This part carries gate and sense signals from a power circuit up to a circuit board, and holds the board at its height.

- Below: soldered upright on a copper foil 3 mm wide. The next pin may stand 4 mm away, centre to centre, on a parallel foil, and must not touch.
- Above: the board's underside is 6.0 mm over the foil. The board is 1.6 mm thick, with 1.5 mm holes, and is soldered on.
- The board is lowered over all the pins at once, 13 in a module.
- Current: short pulses of about 10 A.
- Surroundings: silicone gel, swings of 100 K.
- Quantity: 260,000 a year.

A stepped round pin does both jobs: a flat head to stand on, a shoulder for the board and a thin tip to pass through it. At 260,000 a year it is cold headed from copper wire, then tinned for soldering.

The head is 2.4 mm across and 0.5 thick. It leaves 0.3 mm of foil on each side for solder, and 1.6 mm between neighbouring heads. Its metal is only about 0.8 mm of the 1.9 mm body's length, an easy upset.

The 1.9 mm body ends 6.02 mm above the foil. It is wider than the board's 1.5 mm hole, so the board rests on it.

The tip is 1 mm thick, which leaves 0.25 mm all round in the hole for placing errors. It stands 1.2 mm proud of the board for the solder fillet. A 0.3 mm chamfer helps the tips find their holes together.

The model, in CadQuery:

```python
"""Signal pin. Its head is soldered to a foil, and its shoulder carries the gate board."""

import cadquery as cq

BASE_T = 5
CERAMIC_T = 0.38
FOIL_T = 0.3
CERAMIC_Z = BASE_T + FOIL_T
FOIL_Z = CERAMIC_Z + CERAMIC_T
CHIP_Z = FOIL_Z + FOIL_T
BOARD_Z = 12
BOARD_T = 1.6
PIN_HEAD = 2.4
PIN_HEAD_T = 0.5
PIN_BODY = 1.9
PIN_TIP = 1
PIN_POINT = 0.3
PIN_PROUD = 1.2

pin = (
    cq.Workplane("XY")
    .circle(PIN_HEAD / 2)
    .extrude(PIN_HEAD_T)
    .faces(">Z")
    .workplane()
    .circle(PIN_BODY / 2)
    .extrude(BOARD_Z - CHIP_Z - PIN_HEAD_T)
    .faces(">Z")
    .workplane()
    .circle(PIN_TIP / 2)
    .extrude(BOARD_T + PIN_PROUD)
    .faces(">Z")
    .edges()
    .chamfer(PIN_POINT)
)

result = pin
```
